Each wiper link ends in a 2 mm steel plate with a 16.5 mm hole, and has to pivot on a 12 mm steel ball whose centre lies in the middle of that plate. This part goes between the two. It must stay in the plate, let the link be pushed onto the ball at assembly and hold it there under 2,000 N along the link, with 8° of swivel and no rattle. The ball's neck is 8 mm thick, its collar starts 8.5 mm below the ball's centre, and a foam ring presses up from the collar to keep the grease in. Zinc plating makes hole and ball slightly tighter. At four per unit we need 200,000 a year.

Acetal slides well on steel and is springy enough to snap, and injection moulding makes the whole joint in one piece.

The body is 16.56 mm across, a light press in the hole. A 19.5 mm flange stops it on one face, and barbs standing out 0.3 mm catch behind the other. The cavity is moulded at 12.15 mm: the hole closes it and plating grows the ball, leaving a running fit.

The 11.7 mm mouth is cut by four 1 mm slits, so its fingers spread to pass the ball. They stand only 0.05 mm clear of the steel hole, which backs them under load and stops them from flaring. Once in, the ball also keeps the barbs from folding inwards. I estimate 400 N to snap it on, to be tested.

The model, in CadQuery:

```python
"""Socket. About the ball's centre. It is pressed into a link's eye up to its flange, and the barbs catch below; the ball then snaps past the slit lip and locks them."""

import math

import cadquery as cq

BALL_D = 12
SOCKET_D, DOME_D = 19.5, 14.5
SOCKET_PRESS, SOCKET_PLAY, SOCKET_BARB = 0.06, 0.15, 0.3  # the plated eye closes a socket by the first; what is left of the second is a running fit on the plated ball
SOCKET_MOUTH, SKIRT_LONG, SLITS, SLIT_WIDE = 11.7, 2.8, 4, 1  # the slit lip snaps on at about 400 N and off at 340 N
FINGER_ROOT, FINGER_ROOM = 0.2, 0.05  # from so far below the ball's centre the lip's fingers stand just clear of the eye, which backs them under load
LINK_T = 2
EYE_HOLE = 16.5


def turned(corners):
    """A round solid about z, through corners (r, z) or (r, z, radius)."""
    points = [corner[:2] for corner in corners]
    profile = cq.Sketch().polygon(points + points[:1])
    for x, y, radius in [corner for corner in corners if len(corner) == 3]:
        profile = profile.reset().vertices(cq.selectors.NearestToPointSelector((x, y, 0))).fillet(radius)
    return cq.Workplane("XZ").placeSketch(profile.reset()).revolve(360, (0, 0, 0), (0, 1, 0))


def socket_slit():
    """One slit, from the axis out along x, 1 degree wider per side towards the lip."""
    top, deep = LINK_T / 2, 2 * LINK_T + SKIRT_LONG
    narrow = SLIT_WIDE / 2
    wide = narrow + deep * math.tan(math.radians(1))
    return (
        cq.Workplane("YZ")
        .polyline([(-narrow, top), (narrow, top), (wide, top - deep), (-wide, top - deep)])
        .close()
        .extrude(DOME_D / 2 + 2)
    )


dome, flange, eye, lip = DOME_D / 2, SOCKET_D / 2, LINK_T / 2, SOCKET_MOUTH / 2
body, waist, barb = (EYE_HOLE + SOCKET_PRESS) / 2, EYE_HOLE / 2 - FINGER_ROOM, EYE_HOLE / 2 + SOCKET_BARB
socket = turned([(0, dome), (dome - 0.4, dome, 4.5), (dome, eye + 1, 0.5), (flange - 1.2, eye + 1, 0.4), (flange - 0.9, eye + 1.5), (flange, eye + 1.5, 0.4), (flange, eye),
                 (body, eye), (body, -FINGER_ROOT), (waist, -2 * FINGER_ROOT), (waist, -eye), (barb, -eye), (barb, -eye - 0.4), (waist - 0.3, -SKIRT_LONG),
                 (lip + 0.6, -SKIRT_LONG), (lip, 1.2 - SKIRT_LONG), (lip, 0), (0, 0)])
socket = socket.cut(cq.Workplane("XY").sphere((BALL_D + SOCKET_PLAY) / 2))
for i in range(SLITS):
    socket = socket.cut(socket_slit().rotate((0, 0, 0), (0, 0, 1), i * 360 / SLITS))

result = socket
```
